Behind a robot's elbow, the greased case of the roll gears has to be closed by a part that also carries their reducer. Seen from the roll axis, the housing's face is bounded by R76 about that axis and R43 about two points 100 mm right, 30 mm up and down; it offers seven M5 threads near its rim, 5 mm pins at 69 mm left and at 100 right, 56 up, and a 12 mm cable way at 100 right, 47 down. The reducer's axis lies 90 mm right, its body is 63 mm across and 16 long ahead of an 82 mm flange with eight M4 screws on 71 mm, and it gives 44 N m at its peak to a pinion that must mesh almost without play; the gear's hub turns in a 72 × 84 × 7 lip seal on the roll axis, a hood, plugs and a cable clip are screwed on behind, and 3,000 are made yearly.

What matters is the 90 mm between the two axes, since it sets the gears' play. Seal seat, reducer bore and pin holes are therefore all milled from the front in one clamping.

The plate is sand-cast in A356 with stock all round, its two large holes cast in, then heat-treated and milled all over. It is 16 mm thick, the length of the reducer's body, so the flange bears on the back and the body ends flush with the front.

The pin beside the reducer fits a round hole, 57 mm from the reducer's axis. The far pin stands in a slot that points at the first, so it fixes only the angle and small errors in pin spacing don't jam the plate. The seal sits in a 7 mm deep seat with a shoulder behind it. The M5 heads sink 6 mm into the back and leave 10 mm under them, clear of the cables. The threads for reducer, hood, plugs and clip are cut from behind.

CAD program (build123d, mm):

```python
"""Drive plate. Closes the roll gears' case and carries their reducer.

x points forward, y to the left, z up. The roll axis runs along x at y = 0, z = 200; the plate's front, on the housing's face, is at x = 122.
"""

import math
from collections import namedtuple
from build123d import *

def ring(circle, count, first=0, about=(0, 0)):
    """Points spaced evenly on a bolt circle."""
    turns = [math.radians(first + 360 * k / count) for k in range(count)]
    return [(about[0] + circle / 2 * math.cos(t), about[1] + circle / 2 * math.sin(t)) for t in turns]


def oblong(u0, u1, v0, v1, r):
    """The corner circles of a rounded rectangle."""
    return [(u1 - r, v0 + r, r), (u1 - r, v1 - r, r), (u0 + r, v1 - r, r), (u0 + r, v0 + r, r)]


def steps(start, *lands):
    """A stepped profile of (diameter, level) points, from lands given as (diameter, end)."""
    starts = [start, *(end for _, end in lands)]
    return [point for (d, end), begin in zip(lands, starts) for point in ((d, begin), (d, end))]


Flat = namedtuple("Flat", "side span level")
Pocket = namedtuple("Pocket", "side corners top floor fitted", defaults=(False,))
Bore = namedtuple("Bore", "side points d top floor cored lead island", defaults=(0, 0, 0))
Drill = namedtuple("Drill", "side points d top floor reamed", defaults=(False,))
Tap = namedtuple("Tap", "side points d top depth")
Gear = namedtuple("Gear", "module teeth start end")
ELBOW_RISE = 200
ORIGIN = (0, 0)
STOCK = 3
LEAD = 0.5
SLIP = 0.04
PITCH = {3: 0.5, 4: 0.7, 5: 0.8, 6: 1, 8: 1.25, 10: 1.5, 12: 1.75, 16: 2}
TAP_DRILL = {3: 2.5, 4: 3.3, 5: 4.2, 6: 5, 8: 6.8, 10: 8.5, 12: 10.2, 16: 14}
CLEAR = {3: 3.4, 4: 4.5, 5: 5.5, 6: 6.6, 8: 9, 10: 11}
DOWEL = (5, 16)
DOWEL_FLOAT = 1  # a dowel beside a pilot or another dowel stands in a slot that points at it, with this much room each way
WAVE_PILOT = 63
WAVE_CASE_HOLES = ring(71, 8, 22.5)
HUB_SEAL = (72, 84, 7)
CLIP_REACH = 20
INLINE_SCREWS = 20
ROLL_AT = (0, ELBOW_RISE)
ROLL_GEAR, ROLL_PINION = Gear(1.5, 72, 123.5, 139), Gear(1.5, 48, 123, 131)  # the pinion is two such halves
ROLL_DRIVE_AT = (-ROLL_GEAR.module * (ROLL_GEAR.teeth + ROLL_PINION.teeth) / 2, ELBOW_RISE)
HEAD_OUTLINE = [(*ROLL_AT, 76), (-100, 230, 43), (-100, 170, 43)]
PLATE_BACK = 106
HEAD_BACK = 122
LEAD_WAY = (-100, 153)
ELBOW_CLIP = (LEAD_WAY[0] + CLIP_REACH, 140)
HOOD_PAIRS = {"twist feed": (0, 249), "bend feed": (0, 151)}  # each wrist motor has a power and an encoder connector of its own
PLATE_HOLES = [*ring(139, 6, 30, ROLL_AT)[:2], ring(139, 8, 0, ROLL_AT)[7], (-64, 258), (-62, 146), (-126, 240), (-128, 164)]
PLATE_DOWELS = [(69, ELBOW_RISE), (-100, 256)]
HOOD_HOLES = [(42, 238), (42, 162), (-52, 252), (-52, 148)]
AXES = {"X": Vector(1, 0, 0), "Y": Vector(0, 1, 0), "Z": Vector(0, 0, 1)}
SKETCH = {"X": Plane.YZ, "Y": Plane.XZ, "Z": Plane.XY}
CUT = Mode.SUBTRACT


def sign(side):
    return -1 if side[0] == "-" else 1


def way(side):
    return AXES[side[-1]] * sign(side)


def spot(side, point, level):
    """The place of a point on the face at that level."""
    coordinates = list(point)
    coordinates.insert("XYZ".index(side[-1]), level)
    return Vector(*coordinates)


def at(side, point, level, turn=0):
    """A frame on a face, with z the way that the face looks."""
    return Plane(spot(side, point, level), x_dir=SKETCH[side[-1]].x_dir, z_dir=way(side)).location * Rot(0, 0, turn)


def shifted(points, by):
    return [(u + by[0], v + by[1], *rest) for u, v, *rest in points]


def tangents(corners):
    """The straight runs between corner circles that go round anticlockwise; a negative radius is a hollow corner."""
    runs = []
    for (u0, v0, r0), (u1, v1, r1) in zip(corners, [*corners[1:], corners[0]]):
        out = math.atan2(v1 - v0, u1 - u0) - math.acos((r0 - r1) / math.hypot(u1 - u0, v1 - v0))
        runs.append(((u0 + r0 * math.cos(out), v0 + r0 * math.sin(out)), (u1 + r1 * math.cos(out), v1 + r1 * math.sin(out))))
    return runs


def outline(corners):
    """The sketch of arcs and tangents round corner circles."""
    if len(corners) == 1:
        return Face(Wire.make_circle(corners[0][2], Plane((*corners[0][:2], 0))))
    runs, edges = tangents(corners), []
    for (start, end), (after, _) in zip(runs, [*runs[1:], runs[0]]):
        edges += [Edge.make_line(start, end), Edge.make_tangent_arc(end, Vector(end) - Vector(start), after)]
    return Face(Wire(edges))


def pad(corners, axis, start, end, draft=0, edge=0, mode=Mode.ADD):
    """Extrudes an outline from one level to another, drafted toward its end and rounded there."""
    plane = SKETCH[axis[-1]]
    with BuildPart(mode=Mode.PRIVATE) as block:
        extrude(outline(corners), abs(end - start), dir=(0, 0, 1), taper=draft)
        if edge:
            fillet(block.faces().sort_by(Axis.Z)[-1].edges(), edge)
    forward = (end - start) * plane.z_dir.dot(AXES[axis[-1]]) > 0
    add(Pos(spot(axis, ORIGIN, start)) * plane.location * (block.part if forward else block.part.mirror(Plane.XY)), mode=mode)


def spun(profile, axis="Z", about=ORIGIN, mode=Mode.ADD):
    """Revolves a closed profile of (diameter, level) points."""
    points = [spot(axis, (about[0] + d / 2, about[1]), level) for d, level in profile]
    points = [p for p, q in zip(points, [*points[1:], points[0]]) if (p - q).length > 1e-6]
    revolve(Face(Wire.make_polygon(points)), Axis(spot(axis, about, 0), AXES[axis[-1]]), mode=mode)


def drill_point(d):
    return d / 2 / math.tan(math.radians(70))


def tap_drill_depth(hole):
    return hole.depth + 2.5 * PITCH[hole.d]


def machine(*features):
    """Cuts faces, pockets, bores and holes."""
    for f in features:
        s = sign(f.side)
        if isinstance(f, Flat):
            pad(oblong(*f.span, 1), f.side, f.level, f.level + s * 4 * STOCK, mode=CUT)
            continue
        if isinstance(f, Pocket):
            pad(f.corners, f.side, f.floor, f.top, mode=CUT)
            continue
        if isinstance(f, Tap):
            core, deep = TAP_DRILL[f.d], tap_drill_depth(f)
            profile = [(0, -deep - drill_point(core)), *steps(-deep, (core, -f.depth), (f.d, 0)), (0, 0)]
        elif isinstance(f, Drill):
            deep = abs(f.top - f.floor)
            profile = [(0, -deep - drill_point(f.d)), *steps(-deep, (f.d, 0)), (0, 0)]
        else:
            deep = abs(f.top - f.floor)
            profile = [(f.island, -deep), (f.d, -deep), (f.d, -f.lead), (f.d + 2 * f.lead, 0), (f.island, 0)]
        with BuildPart(mode=Mode.PRIVATE) as tool:
            spun(profile)
        with Locations(*[at(f.side, point, f.top, 17) for point in f.points]):
            add(tool.part, mode=CUT)


def dowel_slot(side, about, pin, d, face, deep):
    """Its flanks clock a joint by the dowel, and leave the centring to the pilot or the other dowel"""
    along = (Vector(pin) - Vector(about)).normalized() * DOWEL_FLOAT
    ends = [(pin[0] + hand * along.X, pin[1] + hand * along.Y, (d + SLIP / 2) / 2) for hand in (-1, 1)]
    return Pocket(side, ends, face, face - sign(side) * deep, True)


def pair_holes(about=ORIGIN):
    return ring(INLINE_SCREWS, 2, 0, about)


PLATE_AHEAD = [
    Bore("+X", [ROLL_AT], HUB_SEAL[0] + 4, HEAD_BACK, PLATE_BACK - 0.5, 64),
    Bore("+X", [ROLL_DRIVE_AT], WAVE_PILOT, HEAD_BACK, PLATE_BACK - 0.5, 54),
    Bore("+X", [LEAD_WAY], 12, HEAD_BACK, PLATE_BACK - 0.5),
    Bore("+X", [ROLL_AT], HUB_SEAL[1], HEAD_BACK, HEAD_BACK - HUB_SEAL[2], HUB_SEAL[0] + 4, LEAD),
    Drill("+X", PLATE_HOLES, CLEAR[5], HEAD_BACK, PLATE_BACK + 4),
    Drill("+X", [PLATE_DOWELS[1]], 5.02, HEAD_BACK, HEAD_BACK - 8, True),
    dowel_slot("+X", PLATE_DOWELS[1], PLATE_DOWELS[0], DOWEL[0], HEAD_BACK, 8),
]
PLATE_SEAT = PLATE_BACK + 6
PLATE_BEHIND = [
    Bore("-X", PLATE_HOLES, 9.5, PLATE_BACK, PLATE_SEAT),
    Tap("-X", [*shifted(WAVE_CASE_HOLES, ROLL_DRIVE_AT), *HOOD_HOLES], 4, PLATE_BACK, 11),
    Tap("-X", [ELBOW_CLIP], 6, PLATE_BACK, 10),
    Tap("-X", [point for pair in HOOD_PAIRS.values() for point in pair_holes(pair)], 3, PLATE_BACK, 7.5),
]

with BuildPart() as plate:
    pad(HEAD_OUTLINE, "X", PLATE_BACK, HEAD_BACK)
    machine(*PLATE_AHEAD, *PLATE_BEHIND)

result = plate.part
```
